Job: carry a robot's tail on a rolling ball, in very little height. Measure z from the floor and x from the ball's centre line.

- The ball is steel, 8 mm in diameter, so its top is at z = 8. It must roll easily in every direction.
- The circuit board above has its underside at z = 9.9, with M2 screws at x = ±7.1 passing up through it.
- A lower housing meets this part at z = 7. It has a round recess, 10.32 mm in diameter and 1.3 mm deep, and surrounds the ball below.
- A hand leaning on the tail loads the ball with 11 N.
- The two halves must stay together before they are screwed to the board.
- Assembly is by hand, and the mould must open in one direction.

Only 1.9 mm lies between ball and board. A plain socket would drag, so the ball rolls on four 2 mm steel balls. One on top would reach z = 10, into the board. Set at 45° they top out at 8.54 mm, and the roof over their seats is still 1.3 mm thick. Each takes 11 / (4 × cos 45°) = 3.9 N.

Acetal lets the small balls turn in their seats. Each seat has 0.15 mm of play, placed so that it touches its ball on the line of the load. The seats open straight down, so one core forms them, and the balls drop in when the part lies upside down. The room over the large ball clears it by 0.3 mm, so only the small balls carry.

A 10.4 mm spigot with a 0.2 mm lead presses 0.08 mm tight into the recess and keeps everything shut. Two ears take the screws.

The model, in FreeCAD:

```python
"""Caster cap. Seats the four small balls on which the large one rolls, and is pressed into the cup"""

from math import cos, radians, sin

import FreeCAD as App
import Part
from FreeCAD import Vector

PCB = 1.6
WHEEL_D = 33
MOTOR_H = 10
AXLE_Z = WHEEL_D / 2
CHASSIS_TOP = AXLE_Z - MOTOR_H / 2
CHASSIS_Z = CHASSIS_TOP - PCB
M2_CLEAR = 2.2
CASTER_SCREW_X = 7.1
CASTER_D, CASTER_EAR_W = 12, 5
BALL_D, BALL_PLAY, SMALL_BALL_D, SMALL_BALL_ANGLE = 8, 0.15, 2, 45
CUP_TOP_Z = 7
SPIGOT_D, SPIGOT_L, SPIGOT_LEAD = 10.4, 1.2, 0.2  # the cap's spigot centres it in the cup
SMALL_BALL_R = (BALL_D + SMALL_BALL_D) / 2 * sin(radians(SMALL_BALL_ANGLE))
SMALL_BALL_Z = BALL_D / 2 + (BALL_D + SMALL_BALL_D) / 2 * cos(radians(SMALL_BALL_ANGLE))


def both(x, y):
    """A point and its mirror image across the centre line."""
    return [(-x, y), (x, y)]


def caster_flange(height):
    x, r = CASTER_SCREW_X, CASTER_EAR_W / 2
    slot = Part.Wire([
        Part.LineSegment(Vector(-x, -r, 0), Vector(x, -r, 0)).toShape(),
        Part.Arc(Vector(x, -r, 0), Vector(x + r, 0, 0), Vector(x, r, 0)).toShape(),
        Part.LineSegment(Vector(x, r, 0), Vector(-x, r, 0)).toShape(),
        Part.Arc(Vector(-x, r, 0), Vector(-x - r, 0, 0), Vector(-x, -r, 0)).toShape(),
    ])
    ears = Part.Face(slot).extrude(Vector(0, 0, height))
    flange = Part.makeCylinder(CASTER_D / 2, height).fuse(ears).removeSplitter()
    corners = [
        e for e in flange.Edges
        if e.BoundBox.ZLength > height / 2
        and abs(e.CenterOfMass.x) < CASTER_D / 2
        and abs(e.CenterOfMass.y) > 1
    ]
    flange = flange.makeFillet(1, corners)
    for px, py in both(CASTER_SCREW_X, 0):
        flange = flange.cut(Part.makeCylinder(M2_CLEAR / 2, height + 2, Vector(px, py, -1)))
    return flange


flange = caster_flange(CHASSIS_Z - CUP_TOP_Z).translated(Vector(0, 0, CUP_TOP_Z))
seat, lean = SMALL_BALL_D / 2 + BALL_PLAY, radians(SMALL_BALL_ANGLE)

spigot_z = CUP_TOP_Z - SPIGOT_L
lead = Part.makeCone(SPIGOT_D / 2 - SPIGOT_LEAD, SPIGOT_D / 2, SPIGOT_LEAD, Vector(0, 0, spigot_z))
spigot = Part.makeCylinder(SPIGOT_D / 2, SPIGOT_L - SPIGOT_LEAD, Vector(0, 0, spigot_z + SPIGOT_LEAD))
cap = flange.fuse(spigot.fuse(lead)).removeSplitter()
cap = cap.cut(Part.makeSphere(BALL_D / 2 + 2 * BALL_PLAY, Vector(0, 0, BALL_D / 2)))

# each seat touches its ball on the line of the load
centre = Vector(-(SMALL_BALL_R - BALL_PLAY * sin(lean)), 0, SMALL_BALL_Z - BALL_PLAY * cos(lean))
dome = Part.makeSphere(seat, centre, Vector(0, 0, 1), 0, 90, 360)
bore = Part.makeCylinder(seat, SMALL_BALL_D, centre - Vector(0, 0, SMALL_BALL_D))
pocket = dome.fuse(bore)
for i in range(4):
    cap = cap.cut(pocket.rotated(Vector(0, 0, 0), Vector(0, 0, 1), 45 + 90 * i))

result = cap.removeSplitter()
Part.show(result)
```
